An energy chain brings air and a signal lead to the lifting arm of a gantry robot. Its fixed end needs a foothold on the moving carriage.

Datum: the front edge of the carriage's side plate, in the middle of its 16 mm thickness, at the beam's centre height. A is outward from that edge, B is along the beam toward the arm, V is up. The edge has M6 threads at V −42 and 80. The chain's foot is 100 mm wide and 60 mm high. It lies against a face at B 119 that looks toward +B, covers A 54 to 154 and V 40 to 100, and has M5 inserts at A 74 and 134, V 70. The two lines enter it from below.

Chain and lines pull with up to 100 N in a hard stop. There is room out to A 190 and down to V −80. Oil mist, dust. 60 a year.

Two faces at right angles, one on the side plate's edge and one behind the chain's foot, make this an angle. It is laser-cut from 4 mm S235 and bent once, with 4 mm inside radius. At 60 a year that needs no tool.

One leg lies on the edge, from B −12 to the bend. The other stands out to A 169, 15 mm past the chain's foot. Both are 155 mm high, from V −55 to 100. That takes in the two M6 screws, 122 mm apart, and backs the lines where they enter the chain from below.

With 100 N at A 104, the bend sees 10 N m. Its modulus is 155 × 4² / 6 = 413 mm³, so the stress is 25 MPa.

The outer lower corner carries nothing and is cut off at 45 mm. Tumbling rounds the edges that hose and hands could touch, and powder coating keeps off rust.

CAD program (CadQuery, mm):

```python
"""Chain bracket. The brief's datum lies at x -260, y -292, z 0; A runs along -x, B along +y and V along +z."""

import cadquery as cq

CLEAR = {5: 5.5, 6: 6.6, 8: 9, 10: 11, 12: 13.5, 16: 17.5, 20: 24}
RAM_W = 144
PLATE_L = 568
CHEEK_T = 16
CHEEK_FRONT = -260
CHAIN_H = 45
CHAIN_R = 100
CHAIN_END = 60
CHAIN_SCREWS = (-30, 30)
LIFT_CHAIN_X = -364
LIFT_CHAIN_FIXED = 100
LIFT_CHAIN_Y = RAM_W / 2 - CHAIN_H / 2 - 2 * CHAIN_R
BRACKET_T, BRACKET_FROM, BRACKET_END, BRACKET_CUT, BRACKET_SCREWS = 4, -55, -429, 45, (-42, 80)

BRACKET_Y = LIFT_CHAIN_Y - CHAIN_H / 2
BRACKET_START = -PLATE_L / 2 - CHEEK_T - 4
BRACKET_BEND = 2 * BRACKET_T  # outside radius; the inside radius is BRACKET_T
BRACKET_FEET = [(LIFT_CHAIN_X + x, LIFT_CHAIN_FIXED - CHAIN_END / 2) for x in CHAIN_SCREWS]
BRACKET_HOLES = [(-(PLATE_L + CHEEK_T) / 2, v) for v in BRACKET_SCREWS]

# Bent sheet
bracket = (
    cq.Workplane("XY", origin=(0, 0, BRACKET_FROM))
    .moveTo(CHEEK_FRONT, BRACKET_START)
    .lineTo(CHEEK_FRONT, BRACKET_Y - BRACKET_BEND)
    .tangentArcPoint((CHEEK_FRONT - BRACKET_BEND, BRACKET_Y), relative=False)
    .lineTo(BRACKET_END, BRACKET_Y)
    .lineTo(BRACKET_END, BRACKET_Y - BRACKET_T)
    .lineTo(CHEEK_FRONT - BRACKET_BEND, BRACKET_Y - BRACKET_T)
    .tangentArcPoint((CHEEK_FRONT - BRACKET_T, BRACKET_Y - BRACKET_BEND), relative=False)
    .lineTo(CHEEK_FRONT - BRACKET_T, BRACKET_START)
    .close()
    .extrude(LIFT_CHAIN_FIXED - BRACKET_FROM)
)

# Cut corner and chain screw holes
chain_face = cq.Workplane("XZ", origin=(0, BRACKET_Y, 0))
corner = [(BRACKET_END, BRACKET_FROM), (BRACKET_END + BRACKET_CUT, BRACKET_FROM), (BRACKET_END, BRACKET_FROM + BRACKET_CUT)]
bracket = bracket.cut(chain_face.polyline(corner).close().extrude(BRACKET_T))
bracket = bracket.cut(chain_face.pushPoints(BRACKET_FEET).circle(CLEAR[5] / 2).extrude(BRACKET_T))

# Cheek screw holes
cheek_face = cq.Workplane("YZ", origin=(CHEEK_FRONT, 0, 0))
bracket = bracket.cut(cheek_face.pushPoints(BRACKET_HOLES).circle(CLEAR[6] / 2).extrude(-BRACKET_T))

result = bracket
```
